Grass enters a rotary mower's deck at the front and leaves at the rear, and at each end this curtain must let it pass but hold back stones; 800 are needed a year, for sun and rain. It hangs on the outside of a steel lip 592 mm long and 50 deep, 368 mm from the blade's axis. Measured down from the lip's top, the knives turn between 87 and 99 mm on a 292 mm radius, the deck's side plates (584 mm over their outsides) end at 108, but over their last 100 mm toward each lip they slope up at 30° to its lower edge, and the ground is at 129 at the lowest cut; the mower's walls stand 664 mm apart.

The curtain must yield to grass and close again behind it. I use 4 mm EPDM, which stands sun and rain, cut in one stroke on a steel-rule die.

At 128 mm high it reaches 29 mm below the knives and just clears the ground at the lowest cut. At 612 mm wide it covers the side plates' ends by 14 mm each and stays 26 mm off the walls. It does not close the corners, though: below the lip the plates slope away from it and leave a three-sided gap 58 mm high and 100 mm long at each end, through which the knives can throw a stone sideways. I therefore ask the side plates' designer for a piece of the same rubber on the outside of each plate's end, 120 mm long from the lip and hanging from 15 to 108 mm below the lip's top. Two M6 screws hold it, 35 mm below the lip's top and 30 and 90 mm from the lip, and the plate needs the holes for them. Their button heads, on 18 mm washers, point outward and clear the track tensioners by 5 mm; the locknuts sit inside. The mower must not run without these pieces, two to each curtain.

Nine slits make eight tongues 70 mm wide, so a tuft opens only the tongue it meets. The outermost slits stand 288 mm from the middle, so that the end tongues swing in between the side plates; without these slits they would catch on the side pieces. The 17 mm strips beyond them hang in front of the side pieces' ends and keep the corners shut. The slits are 78 mm high and end at the lip's lower edge. A tongue blown inward reaches √(78² - 37²) = 69 mm at the height of the knives' top, which leaves 7 mm to their circle.

Eleven M6 holes at 56 mm pitch spread the hold, so that the rubber does not tear from a few bolts.

The model, in build123d:

```python
"""Flap."""

from build123d import *

FLAP_W, FLAP_H, FLAP_T, FLAP_SLIT, FLAP_SLIT_W, TONGUES, TONGUE_PITCH = 612, 128, 4, 78, 2, 8, 72
FLAP_BOLTS, FLAP_PITCH, FLAP_BOLT_DOWN = 11, 56, 18


def row_of(pitch, count):
    return [pitch * (k - (count - 1) / 2) for k in range(count)]


FRONT = (0, -1, 0)
BACK = Plane((0, 0, 0), (1, 0, 0), FRONT)  # (x, z), toward the front
FLAP_SLITS = row_of(TONGUE_PITCH, TONGUES + 1)  # the outermost free the end tongues from the deck's rubber side pieces
FOOTED = (Align.CENTER, Align.CENTER, Align.MIN)


def outline(points):
    """A closed sketch through (u, v), or (u, v, corner radius)."""
    with BuildSketch() as sketch:
        Polygon(*[p[:2] for p in points], align=None)
        for u, v, radius in [p for p in points if len(p) == 3]:
            fillet(sketch.vertices().sort_by_distance((u, v, 0))[0], radius)
    return sketch.face()


def box_outline(u0, v0, u1, v1, radius=0):
    return [(u, v, radius) if radius else (u, v) for u, v in ((u0, v0), (u1, v0), (u1, v1), (u0, v1))]


def plate(plane, points, thickness, mode=Mode.ADD):
    extrude(plane * outline(points), amount=thickness, dir=plane.z_dir, mode=mode)


def pegs(plane, points, diameter, height, mode=Mode.ADD):
    with Locations(*[plane.location * Pos(*p) for p in points]):
        Cylinder(diameter / 2, height, align=FOOTED, mode=mode)


def holes(plane, points, diameter, depth):
    pegs(plane, points, diameter, depth, Mode.SUBTRACT)


with BuildPart() as flap:
    plate(BACK, box_outline(-FLAP_W / 2, -FLAP_H, FLAP_W / 2, 0, 2), FLAP_T)
    with BuildSketch(BACK):
        with Locations(*[(x, -FLAP_H) for x in FLAP_SLITS]):
            Rectangle(FLAP_SLIT_W, 2 * FLAP_SLIT)
    extrude(amount=FLAP_T, mode=Mode.SUBTRACT)
    holes(BACK, [(x, -FLAP_BOLT_DOWN) for x in row_of(FLAP_PITCH, FLAP_BOLTS)], 6.6, FLAP_T)

result = flap.part
```
